- Clamps a thin PTFE filter membrane in its cup and guards it from fingers and tools, while air passes at 0.3 l/min.
- Datum: the cup's mouth face, depths into the cup.
- Cup: polycarbonate, bore 25.4 across; mouth face 29 across outside, flat, for a permanent joint.
- Membrane: 25 across, 0.2 thick, front face 2.0 deep, backed by a ring-shaped seat from 20 to 25.4 across.
- No air may pass round the membrane's rim; no adhesive may reach it.
- At most 4 mm may stand in front of the mouth.
- Washed in deionised water at 60 °C; -20 to 60 °C in use.
- 60,000 a year.

Adhesive could creep into the filter, so the cap is welded ultrasonically and made of the cup's own plastic, polycarbonate. Under its 1.2 mm flange runs a ridge 0.3 mm high and 0.6 mm wide. It melts first and makes a closed ring of weld outside the membrane.

A plug 2.0 mm deep enters the cup with 0.1 mm round it at the top and reaches the membrane. A small bead on its end, 0.15 mm high, presses into the rim all round, to hold the membrane and stop air from passing beside it. The ridge's melt, 0.09 mm² in section, spread over the 1.8 mm wide mouth face, can hold the flange 0.05 mm off it, and a bead of 0.04 mm would then miss the membrane by 0.01 mm. This one still bites 0.10 mm, or 0.04 to 0.16 mm with the plug's length held to ±0.03 mm and the cup's depth too, which is asked of the cup's designer. The welder is set to stop when the flange has sunk 0.25 mm from the ridge's first touch, which leaves that 0.05 mm: pressed home, the bead could reach 0.21 mm and cut through the membrane.

The opening is 20 mm across, so the cap's ring covers only the clamped rim. Five bars each way, 1.6 mm wide and 3.6 mm from centre to centre, stand before the membrane and end 0.7 mm in front of it, so they do not rub. Two crossed bars would keep fingers out but not tools: each of their four openings would let through a round shank 7.3 mm across. The grille's holes are 2.0 mm square and stop the 2.5 mm rod that stands for a tool in IEC 60529 (IP3X). They add up to 100 mm², so 0.3 l/min passes them at only 50 mm/s. The bars are drafted 1° and narrow toward the membrane.

All faces are open to the front or back. A two-plate tool is enough, gated on the flange's edge.

The part in FreeCAD (millimetres):

```python
"""Vent cap. Z runs into the cup, whose mouth face lies at z = 17.5."""

import FreeCAD as App
import Part
from FreeCAD import Vector

PLAY = 0.2
BEAD_H = 0.15  # the film of weld under the flange can take 0.05 of it
TRAY_T = 2.5
DOME_Z = 28
MEDIA_D = 25
MEDIA_T = 0.2
MEDIA_RIM = 2.7
CORD = 2
VENT_FLOOR = DOME_Z - TRAY_T
VENT_SEAT = VENT_FLOOR - 1.4 * CORD
MEDIA_Z = VENT_SEAT - 3 - MEDIA_T
CUP_R = MEDIA_D / 2 + PLAY


def make_vent_cap():
    """A grille whose bead bites the membrane's rim; the ridge under its flange is the energy director, drawn unmelted."""
    inner, outer, rim = CUP_R - MEDIA_RIM, CUP_R - 0.1, MEDIA_Z - 2
    weld, bead, front = CUP_R + 0.9, CUP_R - MEDIA_RIM / 2, rim - 1.2
    flange = [(inner, front), (CUP_R + 1.8, front), (CUP_R + 1.8, rim), (weld + 0.3, rim), (weld, rim + 0.3), (weld - 0.3, rim), (outer, rim)]
    profile = flange + [(outer - 0.1, MEDIA_Z), (bead + 0.5, MEDIA_Z), (bead, MEDIA_Z + BEAD_H), (bead - 0.5, MEDIA_Z), (inner + 0.1, MEDIA_Z)]
    wire = Part.makePolygon([Vector(x, 0, z) for x, z in profile + profile[:1]])
    ring = Part.Face(wire).revolve(Vector(0, 0, 0), Vector(0, 0, 1), 360)
    bars = []
    for at in (-7.2, -3.6, 0, 3.6, 7.2):  # drafted 1 degree; each bar ends inside the ring
        reach = (bead**2 - (abs(at) + 0.8) ** 2) ** 0.5
        section = [(at - 0.8, front), (at + 0.8, front), (at + 0.756, front + 2.5), (at - 0.756, front + 2.5)]
        outline = Part.makePolygon([Vector(x, -reach, z) for x, z in section + section[:1]])
        bar = Part.Face(outline).extrude(Vector(0, 2 * reach, 0))
        crossing = bar.copy()
        crossing.rotate(Vector(0, 0, 0), Vector(0, 0, 1), 90)
        bars += [bar, crossing]
    return ring.multiFuse(bars).removeSplitter()


result = make_vent_cap()
Part.show(result)
```
